Round the mouth of a gold melting furnace, a fibre collar has to be held down on its felt seal and its edge covered, by a part that a repairer can take off with hand tools. The collar sits in a steel can, 144 mm across with a 1 mm wall; its 141 mm flange ends 2 mm above the can's rim, and from it a mouth 116 mm across stands up 3 mm more. The can has three holes for 2.9 mm tapping screws 4 mm below its rim, at the front and 120° to either side; behind, a hinge post 46 mm wide leaves only a 2 mm slot against the can, 11.5 mm deep from the rim, and the closed lid comes down to 5 mm above the rim. The place is hot and in full view, there is no budget for drawing tools, and 2,000 are needed a year.

This is a shallow cap with a hole in it. Spinning makes that shape on a simple former, without drawing tools. Stainless 304 needs no paint next to the mouth.

The 1 mm skirt has 0.3 mm play on the can. Behind, that takes 1.3 mm of the 2 mm slot and leaves 0.7 mm to the post. The skirt reaches 9 mm below the rim, so it covers the screw holes and stays clear of the slot's bottom. None of the three screws falls at the post.

The top bears on the collar's flange, 2 mm above the can's rim. The corner's radius cuts that to 1 mm over the rim's outer edge, which is still clear, so the ring presses on the collar and its seal, not on the can. Its 117 mm opening leaves 0.5 mm round the mouth. The upper face is 2 mm below the closed lid. The corner has a 2 mm inside radius for spinning, and the 3.2 mm side holes are drilled afterwards, so that forming cannot distort them.

CAD program (build123d, mm):

```python
"""Top ring. z = 0 is the skirt's lower edge, 9 mm below the can's rim; the front is toward -y."""

from build123d import *

ST29_CLEAR = 3.2
CAN_R = 72
COLLAR_R = 58
SPUN_T, SPUN_CORNER = 1, 2  # sheet thickness, inside radius of the corner
RING_PLAY, RING_H, RING_ANGLES, RING_SCREW_DROP = 0.3, 12, (-120, 0, 120), 7
RING_R, RING_OPENING = CAN_R + RING_PLAY + SPUN_T, 2 * COLLAR_R + 1
RING_HOLES = [(a, RING_H - RING_SCREW_DROP, ST29_CLEAR) for a in RING_ANGLES]
LOW = (Align.CENTER, Align.CENTER, Align.MIN)


def radial(angle, r, z):
    """A place on a round wall, its z pointing outward."""
    return Rot(0, 0, angle) * Pos(0, -r, z) * Rot(90, 0, 0)


r = RING_R
h = RING_H
opening = RING_OPENING
holes = RING_HOLES

with BuildPart() as cap:
    Cylinder(r, h, align=LOW)
    fillet(cap.edges().sort_by(Axis.Z)[-1], SPUN_CORNER + SPUN_T)
    offset(amount=-SPUN_T, openings=cap.faces().sort_by(Axis.Z)[0])
    Hole(opening / 2)
    for a, z, d in holes:
        with Locations(radial(a, r, z)):
            Cylinder(d / 2, 4 * SPUN_T, mode=Mode.SUBTRACT)

result = cap.part
```
